Left control surface of a flying wing, swinging 20° up and down. Datum: the inner end of the hinge line, which lies in the upper skin, runs 646 mm outward and sweeps back 18.5°.

It fills the space between pod and winglet, 613 mm across the span. Their trailing edges lie 53 mm behind the hinge at the pod and 47 mm at the winglet, measured fore and aft. The wing's rear edge is 11.6 mm deep at the root and 10.7 mm at the tip.

A horn sits 233 mm along the hinge. Its foot is 12 mm wide, 1.5 mm thick and reaches from 8 to 24 mm behind the hinge; two 4.8 mm posts go right through at 10.2 and 20.4 mm. A carbon tube, 5 mm across and 610 mm long, passes between the posts, flush with the underside.

Air load is 0.06 N m about the hinge. Keep it light. Foam, if you use it, can't be under 3 mm. 3,000 a year.

With the tube giving stiffness, the surface itself only has to hold its shape and weigh little. Solid EPO bead foam does that: roughly 6.6 x 48 x 609 mm is 0.19 l, or about 8 g at 40 g/l.

The section is a plain wedge, about 10 mm deep at the front and 3 mm at the trailing edge, the least that the mould fills. The upper face is flat and continues the wing's skin.

The front face leans back 3.2 mm from top to bottom. With a matching slope on the wing this makes a V-groove, so the lower edges stay apart when the surface swings down. Each end stops 2 mm short of its neighbour.

The tube's slot is 5.1 mm wide and opens downward, so the tube is laid in from below. The horn's foot sinks into a recess in the top, which alone would leave 1.6 mm of foam over the tube, 1.4 mm short of the 3 mm that the mould fills. So the tube's slot opens upward into the recess there, 5.1 mm wide and across the recess's full 12.2 mm. The foot covers the opening and still rests on foam ahead of the tube and behind it.

CAD program (FreeCAD, mm):

```python
"""Left elevon. x runs outward, y aft and z up from the aircraft's origin; the brief's datum, the inner end of the hinge line, is at (70, 501, 66.3)."""

import FreeCAD as App
import Part
from FreeCAD import Vector

GLUE = 0.1  # bond line round a fitting
ROOT_X = 70
TIP_X = 683
HINGE_Y, TRAIL_Y, TRAIL_Z = (501, 706), (554, 753), (61.5, 75.5)  # at the root and at the tip
TRAIL_THICK = 3
TAIL_FALL = 0.09
TAIL_WEDGE = 0.15
HINGE_GAP, HINGE_BEVEL = 2.4, 3.2
ELEVON_GAP = 2
ELEVON_TUBE, ELEVON_TUBE_FROM = (5, 4, 610), 18  # keeps the elevon from twisting: outside, bore, length; its start along the hinge
LINK_AT = 233
HORN_BASE = (8, 24, 12, 1.5)
HORN_POSTS, POST_D = (10.2, 20.4), 4.8  # behind the hinge: they pass through the elevon, astride its tube


def between(a, b, t):
    return a + (b - a) * t


def along_span(pair, x):
    return between(*pair, (x - ROOT_X) / (TIP_X - ROOT_X))


def tail_top(x, y):
    """Height of the flat upper skin behind the wing's curve."""
    return along_span(TRAIL_Z, x) + TAIL_FALL * (along_span(TRAIL_Y, x) - y)


def tail_bottom(x, y):
    return tail_top(x, y) - TRAIL_THICK - TAIL_WEDGE * (along_span(TRAIL_Y, x) - y)


def hinge_point(x, behind=0.0):
    y = along_span(HINGE_Y, x) + behind
    return Vector(x, y, tail_top(x, y))


def plane(origin, x_dir, z_dir):
    return App.Placement(origin, App.Rotation(x_dir, z_dir.cross(x_dir), z_dir, "XZY"))


def slot(start, end, width):
    """Round-ended face in XY, with the centres of its ends at start and end on the y axis."""
    r = width / 2
    return Part.Face(Part.Wire([
        Part.LineSegment(Vector(r, start, 0), Vector(r, end, 0)).toShape(),
        Part.Arc(Vector(r, end, 0), Vector(0, end + r, 0), Vector(-r, end, 0)).toShape(),
        Part.LineSegment(Vector(-r, end, 0), Vector(-r, start, 0)).toShape(),
        Part.Arc(Vector(-r, start, 0), Vector(0, start - r, 0), Vector(r, start, 0)).toShape(),
    ]))


HINGE_WAY = (hinge_point(TIP_X) - hinge_point(ROOT_X)).normalize()
HORN = plane(hinge_point(ROOT_X) + HINGE_WAY * LINK_AT, HINGE_WAY, HINGE_WAY.cross(hinge_point(ROOT_X, 10) - hinge_point(ROOT_X)))
UNDER_ELEVON = [Vector(x, y, tail_bottom(x, y)) for x, y in ((0, 0), (1, 0), (0, 1))]
UNDER_NORMAL = (UNDER_ELEVON[1] - UNDER_ELEVON[0]).cross(UNDER_ELEVON[2] - UNDER_ELEVON[0]).normalize()
HORN_FOOT = plane(HORN.Base, HINGE_WAY, HINGE_WAY.cross(UNDER_NORMAL.cross(HINGE_WAY)))  # on the hinge line, parallel to the elevon's underside
HORN_DEEP = (HORN.Base - UNDER_ELEVON[0]).dot(UNDER_NORMAL)
TRAIL_WAY = Vector(TIP_X - ROOT_X, TRAIL_Y[1] - TRAIL_Y[0], TRAIL_Z[1] - TRAIL_Z[0]).normalize()
# z runs along the tube and y points up
TUBE = plane(HORN_FOOT.multVec(Vector(0, sum(HORN_POSTS) / 2, ELEVON_TUBE[0] / 2 - HORN_DEEP)) + TRAIL_WAY * (ELEVON_TUBE_FROM - LINK_AT), Vector(0, 0, 1).cross(TRAIL_WAY), TRAIL_WAY)


def horn_seat():
    start, end, wide, thick = HORN_BASE
    # HORN_BASE gives the start, end, width and thickness in that order
    recess = Part.makeBox(wide + 2 * GLUE, end - start + 2 * GLUE, 6, Vector(-wide / 2 - GLUE, start - GLUE, -thick))
    aft_corners = [e for e in recess.Edges if e.CenterOfMass.y > end and abs(e.CenterOfMass.x) > wide / 2]
    recess = recess.makeFillet(wide / 2 - 0.5, aft_corners)

    posts = slot(*HORN_POSTS, POST_D + 2 * GLUE)
    posts.translate(Vector(0, 0, -1))
    posts = posts.extrude(Vector(0, 0, -HORN_DEEP))

    # Opens the tube's slot into the recess, since the foam between them would be too thin for the mould
    long = ELEVON_TUBE[0] + GLUE
    bottom = 0.7 * ELEVON_TUBE[0] - HORN_DEEP  # ends within the slot's round top
    opening = Part.makeBox(wide + 2 * GLUE, long, -1 - bottom, Vector(-wide / 2 - GLUE, sum(HORN_POSTS) / 2 - long / 2, bottom))

    recess = recess.transformed(HORN.toMatrix())
    posts = posts.transformed(HORN_FOOT.toMatrix())
    opening = opening.transformed(HORN_FOOT.toMatrix())
    return recess.multiFuse([posts, opening]).removeSplitter()


def make_left_elevon():
    sections = []
    for x in (ROOT_X + ELEVON_GAP, TIP_X - ELEVON_GAP):
        low, trail = along_span(HINGE_Y, x) + HINGE_GAP / 2 + HINGE_BEVEL, along_span(TRAIL_Y, x)
        corners = [hinge_point(x, HINGE_GAP / 2), Vector(x, trail, tail_top(x, trail)), Vector(x, trail, tail_bottom(x, trail)), Vector(x, low, tail_bottom(x, low))]
        sections.append(Part.makePolygon(corners + corners[:1]))
    elevon = Part.makeLoft(sections, True, True)

    tube_slot = slot(-8, 0, ELEVON_TUBE[0] + GLUE)
    tube_slot.translate(Vector(0, 0, -1))
    tube_slot = tube_slot.extrude(Vector(0, 0, ELEVON_TUBE[2] + 2)).transformed(TUBE.toMatrix())
    return elevon.cut(tube_slot).cut(horn_seat()).removeSplitter()


result = make_left_elevon()
Part.show(result)
```
